In a robot's wrist this gear turns the shaft that rolls the tool, with up to 36 N m in both directions at 50 rpm, in oil and without play between gear and shaft. Taking the end face of that shaft's flange as zero, the flange is 31 mm across and 6 mm thick, with three 4 mm holes on a 23 mm circle, and a sleeve that does not turn with the gear ends at −5.5 mm; the driving pinion (17 teeth, module 1, 20°, 51 mm away) spans −5.5 to 6 mm. On the pinion's shaft a wheel of 43.75 mm radius sweeps past between 6 and 13 mm, and beyond it a ball bearing of 8 mm bore, 7 mm wide, starts at 14 mm and carries the gear's outer end; 500 a year, with 0.06 mm of backlash since flanks stay unground.

The passing wheel decides the shape. It comes within 7.25 mm of this gear's axis, so the gear must stay flat below it and reach the bearing through a slim neck. I make the neck 12 mm across, 1.25 mm clear of the wheel, and end it in a ground 8 mm journal.

The 85 teeth are 10 mm wide, from −5 to 5 mm, which leaves 0.5 mm to the sleeve and 1 mm to the wheel. A recess 5 mm deep in the back centres the gear on the flange with 0.04 mm of play and leaves a 5 mm web.

Three 4 mm holes go through that web in line with the flange's, for spring pins that are tight in both parts and so take out the play. Each pin carries 36 / (3 × 0.0115) = 1.04 kN, or 52 MPa against the web. The tooth force is 850 N, about 200 MPa at the root, well within case-hardened 16MnCr5.

The model, in CadQuery:

```python
"""Roll gear."""

import math
import cadquery as cq

LEAD_IN = 0.5
PLAY = 0.04
CLOSE_PLAY = 0.02
BEARINGS = {  # bore, outside, width, grams, kind
    "608": (8, 22, 7, 12, "C3 ball bearing"),
}
# module, pinion, wheel, play
WRIST_STAGES = (1.5, 15, 45, 0.1), (1.25, 17, 68, 0.07), (1, 17, 85, 0.06)  # 60 to 1 in all, the first a bevel pair; this gear is the wheel of the last
PRESSURE_ANGLE = 20


def polar(r, angle):
    return r * math.cos(math.radians(angle)), r * math.sin(math.radians(angle))


def ring(r, count):
    return [polar(r, 360 * k / count) for k in range(count)]


WRIST_HALF = 66
FINAL_TEETH = (47, 57)
ROLL_FLANGE, ROLL_PINS = (31, 46, 52), ring(11.5, 3)  # diameter, from, to


def tip_d(module, count):
    return module * (count + 2)


def gap_half_angle(module, count, thinning, r):
    """Half the angle of the gap between two involute teeth, at radius r."""
    alpha = math.radians(PRESSURE_ANGLE)
    local = math.acos(min(module * count / 2 * math.cos(alpha) / r, 1))
    tooth = (math.pi / 2 - thinning / module) / count + math.tan(alpha) - alpha - math.tan(local) + local
    return math.degrees(math.pi / count - tooth)


def hob(module, count, thinning, start, end):
    """Cuts involute teeth round z, with a tooth on +x."""
    root, top = module * (count / 2 - 1.25), tip_d(module, count) / 2 - 0.01
    radii, pitch = (root, 0.55 * root + 0.45 * top, top), 360 / count

    def flank(gap, side):
        return [polar(r, (gap + 0.5) * pitch + side * gap_half_angle(module, count, thinning, r)) for r in radii]

    waste = cq.Workplane("XY", origin=(0, 0, start)).circle(top + 1).moveTo(*flank(0, -1)[2])
    for gap in range(count):
        falling, rising = flank(gap, -1), flank(gap, 1)
        waste = (
            waste.threePointArc(falling[1], falling[0])
            .lineTo(*rising[0])
            .threePointArc(rising[1], rising[2])
            .threePointArc(polar(top, (gap + 1) * pitch), flank(gap + 1, -1)[2])
        )
    return waste.close().extrude(end - start)


def make_roll_gear():
    """Final spur gear of the tool's roll. z = 52 is the end face of the shaft's flange, the brief's zero, and z runs toward the ball bearing. Three spring pins, tight in both, join gear and shaft without play."""
    module, _, wheel, play = WRIST_STAGES[2]
    start, end = FINAL_TEETH
    d, _, floor = ROLL_FLANGE
    bore, _, width, *_ = BEARINGS["608"]
    recess = (d + PLAY) / 2
    tip = tip_d(module, wheel) / 2
    journal = (bore - CLOSE_PLAY) / 2  # slides in over bearing-fit retaining compound, so that no press force goes through the balls
    tail = WRIST_HALF + width

    blank = (
        cq.Workplane("XZ")
        .polyline([
            (0, floor),
            (recess, floor),
            (recess, start + LEAD_IN),
            (recess + LEAD_IN, start),
            (tip - LEAD_IN, start),
            (tip, start + LEAD_IN),
            (tip, end),
            (6, end),
            (6, WRIST_HALF),
            (journal, WRIST_HALF),
            (journal, tail - LEAD_IN),
            (journal - LEAD_IN, tail),
            (0, tail),
        ])
        .close()
        .revolve(360, (0, 0), (0, 1))
    )
    # drive pins
    pins = cq.Workplane("XY", origin=(0, 0, end)).pushPoints(ROLL_PINS).circle(4 / 2).extrude(-8)
    return blank.cut(pins).cut(hob(module, wheel, play / 2, start, end))


result = make_roll_gear()
```
